We need the visible outer leg of a toy scorpion robot. It hangs on the outside of a rod that swings gently as the robot walks, and it never touches the floor. The child should still see the linkage through it.

Take the middle of the joint as datum, x outward, y along the rod, z up; the rod's outer face lies at x = -0.1 mm. Two smooth friction pins stand out there at y = ±10 mm. They are 7.86 mm in diameter for 2.8 mm and taper to 7.26 mm at 3.7 mm, then 6.5 mm up to 4.8 mm. The leg should arch out and down and end in two toes. It may reach 100 mm outward. The same piece should serve both sides of the robot.

Worst case, a child lifts the whole robot, 9 N, by the toes. Indoor use, with drops from a table. 40,000 a year.

The leg must be see-through and survive a fall, so I mould it in clear polycarbonate. It is a 1.8 mm wall, 31 mm wide and thicker towards the root, that follows a curve from the root to 80 mm out and nearly 34 mm down. At the bends it varies between 1.5 and 2 mm. That is even enough to keep sink marks off most of the wall, but over the lugs and toes, where 2 to 3 mm of plastic joins it, faint ones will show in a clear part.

With 9 N at the toes, 75 mm out, a 1.8 mm wall just beyond the root would see 9 × 70 / (31 × 1.8² / 6) = 38 MPa over its full width, below the material's yield of about 60. But the load leaves it through the two lugs, together 20 mm wide, where the same sum gives 58 MPa, and polycarbonate cracks from sharp inside corners. So the wall is 2.5 mm thick behind the lugs, thinning to 1.8 mm by 36 mm out, with a 1 mm radius where the lugs' backs meet it; that gives 9 × 70 / (20 × 2.5² / 6) = 30 MPa. The lugs' sides meet it square: those corners run along the pull, and outside the lugs only 0.5 mm of wall is left. The root sits high, because the seats run 0.5 mm past the lugs and would nick a lower wall there. The underside also has creases 36 and 54 mm out. At the first, where the wall is 1.5 mm, the load gives 9 × 39 / (31 × 1.5² / 6) = 30 MPa, so both creases have the 1 mm radius too. The two pins see far more leverage, so I expect them to let go first; that needs a test.

Two lugs at y = ±10 take the pins in 7.8 mm seats, 0.06 tight. The seats are plain, because ribs would craze polycarbonate. The toes are hollow pegs, which keeps thick lumps out of the wall. The wall's end beside them is cut upright, which alone would leave a sharp edge of about 35° and two pointed corners where a child takes hold. So the corners have a 3 mm radius and the edge 0.4 mm, which runs on along both sides to the root. A larger one would run into the lugs there.

The shape is symmetrical about its centre line, so one mould serves left and right. The mould parts along the middle of the wall, and a side core forms the lugs' faces and seats.

The model, in FreeCAD:

```python
"""Leg shell. The see-through leg: two lugs at its root and two hollow pegs as toes."""

import FreeCAD as App
import Part
from FreeCAD import Vector

PITCH = 10
HALF = PITCH / 2
HOLE_D, LEAD_IN = 7.8, 0.3
LAND_D, LAND_L = 6.7, 2.4  # the narrow middle of a hole
SEAT_L = HALF - LAND_L / 2
GRIP_L = 2.8  # the part of a seat or peg that has no draft
RING_R = 4.85
GRIP = 0.06
PEG_D = HOLE_D + GRIP
PEG_BORE = 5.4
SHELL_T = 1.8
LUG_T = 4.9
LEG_PROFILE = [(0.1, 6.9), (18, 3.6), (36.3, -1.7), (44, -6.8), (54, -9.9), (68, -20.3), (80, -33.9)]
LEG_SHELL_W, LEG_TOE_X, LEG_TOE_Z, LEG_TOE_R = 31, 74.8, -39, 4.6
LEG_SHELL_L = 79.8  # ends just inside the profile
ROOT_R, RIM_R, TOE_CORNER_R = 1, 0.4, 3  # inside corners, the edge underneath, the corners beside the toes


def turned(profile):
    """A solid of revolution about z, from (radius, z) corners."""
    points = [Vector(r, 0, z) for r, z in profile]
    face = Part.Face(Part.makePolygon(points + points[:1]))
    return face.revolve(Vector(0, 0, 0), Vector(0, 0, 1), 360)


def kit_socket(depth):
    """A stepped hole, as a solid to cut away, going down from the plane of the joint at z = 0. In the lugs it comes out at the back."""
    return turned([
        (0, -depth),
        (LAND_D / 2 - 0.07, -depth),
        (LAND_D / 2 + 0.07, -SEAT_L),
        (HOLE_D / 2 - 0.05, -SEAT_L),
        (HOLE_D / 2, -LEAD_IN - GRIP_L),
        (HOLE_D / 2, -LEAD_IN),
        (HOLE_D / 2 + 1.5 * LEAD_IN, LEAD_IN / 2),
        (0, LEAD_IN / 2),
    ])


def arcs(points):
    """Arcs through a run of points, three at a time."""
    return [Part.Arc(*points[k : k + 3]).toShape() for k in range(0, len(points) - 2, 2)]


def across(shape):
    """The long straight edges along y."""
    return [e for e in shape.Edges if e.BoundBox.YLength > 2 * PITCH]


def lug(rise):
    """A lug on the plane x = 0, still without its kit seat along x, reaching up to a shell; its back is still to be cut."""
    x, r = 0.1, RING_R + 0.1
    left, right = Vector(x, -r, 0), Vector(x, r, 0)
    ring = Part.Arc(left, Vector(x, 0, -r), right).toShape()
    sides = Part.makePolygon([right, Vector(x, RING_R + 0.3, rise), Vector(x, -RING_R - 0.3, rise), left])
    face = Part.Face(Part.Wire([ring] + sides.Edges))
    return face.extrude(Vector(LUG_T + ROOT_R + 0.5, 0, 0))


def lug_hole():
    return kit_socket(LUG_T + 0.6).rotated(Vector(0, 0, 0), Vector(0, 1, 0), -90)


def under_leg_shell(drop, width, reach):
    """All that lies under the leg shell's outer face, lowered by drop; the root is lowered more, for a thicker wall, and so is the steep end, where the wall stays between about 1.5 and 2 mm."""
    y = -width / 2
    points = [Vector(x, y, z - drop * k) for (x, z), k in zip(LEG_PROFILE, (1.5, 1.22, 1.08, 1.1, 1.1, 1.35, 1.6))]
    first, last = points[0], points[-1]
    lines = Part.makePolygon([
        last,
        Vector(last.x + reach, y, last.z),
        Vector(last.x + reach, y, -70 - drop),
        Vector(first.x - reach, y, -70 - drop),
        Vector(first.x - reach, y, first.z),
        first,
    ])
    face = Part.Face(Part.Wire(arcs(points) + lines.Edges))
    return face.extrude(Vector(0, width, 0))


# cuts the lugs' backs, with a radius under the wall; its top lies just inside the wall
behind = Part.makeBox(12 * PITCH, 8 * PITCH, 20 * PITCH, Vector(0, -4 * PITCH, -10 * PITCH))
behind = behind.rotated(Vector(0, 0, 0), Vector(0, 1, 0), 1).translated(Vector(LUG_T + 0.1, 0, 0))
room = under_leg_shell(SHELL_T - 0.01, 2 * LEG_SHELL_W, PITCH).common(behind)
room = room.makeFillet(ROOT_R, [max(across(room), key=lambda e: e.CenterOfMass.z)])
root_lug = lug(PITCH).cut(room)

toe = turned([
    (PEG_BORE / 2, 0),
    (PEG_D / 2 - 0.15, 0),
    (PEG_D / 2, 1.4),
    (PEG_D / 2, 1.4 + GRIP_L),
    (LEG_TOE_R, 1.4 + GRIP_L),
    (LEG_TOE_R + 0.4, 20),
    (PEG_BORE / 2 - 0.5, 20),
])

inside = under_leg_shell(SHELL_T / 2, 2 * LEG_SHELL_W, PITCH)
pieces = []
for y in (-PITCH, PITCH):
    pieces.append(root_lug.translated(Vector(0, y, 0)).common(inside))
    pieces.append(toe.translated(Vector(LEG_TOE_X, y, LEG_TOE_Z)).common(inside))

wall = Part.makeBox(LEG_SHELL_L, LEG_SHELL_W, 5 * PITCH, Vector(LEG_PROFILE[0][0], -LEG_SHELL_W / 2, -4 * PITCH))
toe_corners = [e for e in wall.Edges if e.BoundBox.ZLength > PITCH and e.CenterOfMass.x > LEG_SHELL_L / 2]
wall = wall.makeFillet(TOE_CORNER_R, toe_corners)
wall = wall.cut(under_leg_shell(SHELL_T, 2 * LEG_SHELL_W, PITCH))
wall = wall.makeFillet(ROOT_R, [e for e in across(wall) if 30 < e.CenterOfMass.x < 60])  # the two creases underneath
wall = wall.makeFillet(RIM_R, [min(across(wall), key=lambda e: e.CenterOfMass.z)])  # the toe end's lower edge; it runs on along both sides
wall = wall.common(under_leg_shell(0, 2 * LEG_SHELL_W, PITCH))

shell = wall.multiFuse(pieces).removeSplitter()
for y in (-PITCH, PITCH):
    shell = shell.cut(lug_hole().translated(Vector(0, y, 0)))

result = shell
Part.show(result)
```
